Please design the adapter that joins a 14 kg servo motor to a gearbox, 400 a year. z runs toward the motor from the seat on a spacer plate.

Gearbox side: the spacer has an 80.04 bore, free for 16 mm, and holes for M8 at (±35.4, ±35.4). The gearbox's threads for those screws begin 30 mm below the seat and are 16 deep.

Motor side, at z 42: a flange 140 square with a spigot 130 × 3.5, and through-holes for M10 on a 165 circle, at (±58.3, ±58.3); its screws enter 19 mm.

The gearbox's clamp hub, 62 in diameter, turns inside between z 6 and 26 and grips the motor's shaft. Its M8 screw lies at x 22, z 16, its head reaches 32.3 mm from the axis, and it is tightened with a key from the −y side after the motor is on.

Peak torque is 38.8 Nm. The bed is 78.5 mm from the axis.

The motor covers the gearbox screws, so these go in first and their heads must lie below its face. I sink them 21 mm; an M8 × 65 then passes the remaining 21 mm and the 30 mm spacer, and enters the gearbox by 14 mm.

The body is 140 square, matching the motor's flange, and fills the 42 mm between the two seats. Four M10 threads, 22 deep, take the motor's screws, with 6.7 mm left from hole to flank.

An 80 mm spigot, 3 long, centres the adapter on the spacer. A recess of 130.04, 4 deep, takes the motor's spigot; the wall round it is 5 mm at its thinnest. The 70 mm bore clears the clamp hub by 4 mm, and the head of the hub's screw, which stands out further, by 2.7 mm.

From the −y side an 11 mm hole leads straight to the hub's screw, so the motor can be released without dismantling anything else. It is milled from 6061-T6 plate; the second set-up is zeroed on the bore, to keep both pilots in line.

The model, in build123d:

```python
"""Motor adapter."""

import math
from build123d import *

PITCH = {4: 0.7, 6: 1.0, 8: 1.25, 10: 1.5}
TAP_DRILL = {4: 3.3, 6: 5.0, 8: 6.8, 10: 8.5}
CLEARANCE = {4: 4.5, 8: 9.0, 10: 11.0}
RUN_OUT = 2.4  # pitches drilled below a thread
COUNTERBORE_D = 15
LEAD_IN = 0.5
PILOT_PLAY = 0.04  # goes on the recess that takes the motor's spigot
SPIGOT_L = 3
RECESS_DEPTH = 4
ACCESS_D = 11
SQUARE = 140
SQUARE_CORNER = 3
GEAR_PILOT_D = 80
GEAR_CIRCLE = 100
ADAPTER_L = 42
ADAPTER_BORE, ADAPTER_SINK, ADAPTER_THREAD, HUB_SCREW = 70, 21, 22, (22, 16)
MOTOR_PILOT_D = 130
MOTOR_CIRCLE = 165
HANGING = (Align.CENTER, Align.CENTER, Align.MAX)


def corners(length, width):
    return [(-length / 2, -width / 2), (length / 2, -width / 2), (length / 2, width / 2), (-length / 2, width / 2)]


def bolt_square(circle):
    return corners(circle / math.sqrt(2), circle / math.sqrt(2))


def flipped(points):
    return [(-p[0], *p[1:]) for p in reversed(points)]


def symmetric(half):
    return half + flipped(half)


def outline(points):
    """A face through points (u, v) or (u, v, corner radius)."""
    with BuildSketch() as sketch:
        with BuildLine():
            Polyline(*[p[:2] for p in points], close=True)
        make_face()
        for radius in sorted({p[2] for p in points if len(p) > 2}):
            spots = [p[:2] for p in points if p[2:] == (radius,)]
            fillet([v for v in sketch.vertices() if any(math.dist((v.X, v.Y), s) < 1e-6 for s in spots)], radius)
    face = sketch.face()
    return face if face.normal_at().Z > 0 else -face


def cut_square(length, width, corner):
    u, v = length / 2, width / 2
    return outline(symmetric([(u - corner, -v), (u, corner - v), (u, v - corner), (u - corner, v)]))


def along_z(face, start, end, mode=Mode.ADD):
    extrude(Plane.XY.offset(start) * face, end - start, dir=(0, 0, 1), mode=mode)


def turned(profile, mode=Mode.ADD):
    """Revolves points (diameter, z) about Z."""
    revolve(Plane.XZ * outline([(p[0] / 2, *p[1:]) for p in profile]), Axis.Z, mode=mode)


def on_y(y, way, points):
    return [Plane((x, y, z), x_dir=(-way, 0, 0), z_dir=(0, way, 0)).location for x, z in points]


def on_z(z, way, points):
    return [Plane((x, y, z), x_dir=(1, 0, 0), z_dir=(0, 0, way)).location for x, y in points]


def holes(places, diameter, depth, lead_in=0):
    with Locations(*places):
        Cylinder(diameter / 2, depth, align=HANGING, mode=Mode.SUBTRACT)
        if lead_in:
            Cone(diameter / 2, diameter / 2 + lead_in, lead_in, align=HANGING, mode=Mode.SUBTRACT)


def tapped(places, size, depth):
    holes(places, size, depth)
    holes(places, TAP_DRILL[size], depth + RUN_OUT * PITCH[size])


def counterbored(places, sink, depth):
    holes(places, COUNTERBORE_D, sink)
    holes(places, CLEARANCE[8], depth)


def spigot(d, length):
    turned([(0, 0), (d, 0), (d, LEAD_IN - length), (d - 2 * LEAD_IN, -length), (0, -length)])


with BuildPart() as adapter:
    along_z(cut_square(SQUARE, SQUARE, SQUARE_CORNER), 0, ADAPTER_L)
    spigot(GEAR_PILOT_D, SPIGOT_L)
    front = on_z(ADAPTER_L, 1, [(0, 0)])
    holes(front, MOTOR_PILOT_D + PILOT_PLAY, RECESS_DEPTH, LEAD_IN)
    holes(front, ADAPTER_BORE, ADAPTER_L + SPIGOT_L)
    counterbored(on_z(ADAPTER_L, 1, bolt_square(GEAR_CIRCLE)), ADAPTER_SINK, ADAPTER_L)
    tapped(on_z(ADAPTER_L, 1, bolt_square(MOTOR_CIRCLE)), 10, ADAPTER_THREAD)
    holes(on_y(-SQUARE / 2, -1, [HUB_SCREW]), ACCESS_D, SQUARE / 2)  # the key's way to the clamp hub

result = adapter.part
```
